Current enters a gas-filled 12 kV switchgear tank through cast-resin bushings. This part is the live core of one. Its axis is y, with 0 at the tank wall's sealing face and negative toward the cable.

- Cable side: an EN 50181 type C plug bolts to the core's end at y −120 with an M16 thread 29 mm deep. The resin there is 46 mm across.
- Tank side: a flat copper link bears on the end at y 70. Its M12 bolt enters 19 mm.
- The resin ends at y 60.
- A sensing ring near earth potential, 43 mm inside, surrounds the core from y −19 to 26. The resin between them must stand 42 kV.
- 630 A continuous, 50 kA peak.
- SF6 on one side, to be kept for 30 years; none may leak along the core.
- 2,400 a year.

I turn the core from 32 mm copper bar, 190 mm long, and silver plate it so that both bolted joints keep a low resistance.

Two diameters serve two needs. The cable end stays 32 mm, which leaves 8 mm of copper round the M16 thread. The rest is 25 mm, because the sensing ring is close. At 42 kV the resin on the core's surface then sees 42 / (12.5 × ln(21.5 / 12.5)) = 6.2 kV/mm; a 32 mm core would raise this to 8.9.

The smallest section is the ring round the M12 thread: 491 − 113 = 378 mm², or 1.7 A/mm² at 630 A.

A short taper with 4 mm radii joins the diameters, so no sharp edge lies in the resin to concentrate the field or start a crack.

Both threads are blind. Nearly 130 mm of solid copper between them lets no gas through the core. The M12 thread is 25 mm deep, so its bolt can't bottom.

Along the core's skin only the resin's bond holds the gas, and resin grips smooth silver poorly: a skin left plated wouldn't secure 30 years. So after plating I have the skin from y −120 to 60 grit-blasted to bare copper, with both end faces and the last 10 mm at the tank end masked, and degreased before the resin is cast. The resin then keys into clean, rough copper over its whole 180 mm, and both joints keep their silver.

CAD program (CadQuery, mm):

```python
"""Bushing conductor."""

import math
import cadquery as cq

BUSHING_TIP = 120
BUSHING_TAIL = 70
CONE_THREAD = 29
CONDUCTOR_D = 25
CONDUCTOR_HEAD = 32

COARSE = {12: 1.75, 16: 2}
TAP_DRILL = {12: 10.2, 16: 14}


def tap(body, face, size, depth):
    """Blind thread into an end face; the core hole goes two pitches further."""
    core_depth = depth + math.ceil(2 * COARSE[size])
    return body.faces(face).workplane().cboreHole(TAP_DRILL[size], size, depth, core_depth)


head, shank, neck = CONDUCTOR_HEAD / 2, CONDUCTOR_D / 2, CONE_THREAD + 9 - BUSHING_TIP

# after plating, the skin from y -120 to 60 is grit-blasted to bare copper, for the resin's bond
rod = (
    cq.Workplane("XY")
    .polyline([
        (0, -BUSHING_TIP),
        (head, -BUSHING_TIP),
        (head, neck),
        (shank, neck + 8),
        (shank, BUSHING_TAIL),
        (0, BUSHING_TAIL),
    ])
    .close()
    .revolve(360, (0, 0, 0), (0, 1, 0))
)

# both ends of the conical neck
rod = (
    rod.edges("%CIRCLE")
    .filter(lambda e: neck - 1 < e.Center().y < neck + 9)
    .fillet(4)
)

rod = tap(rod, "<Y", 16, CONE_THREAD)
rod = tap(rod, ">Y", 12, 25)

result = rod
```
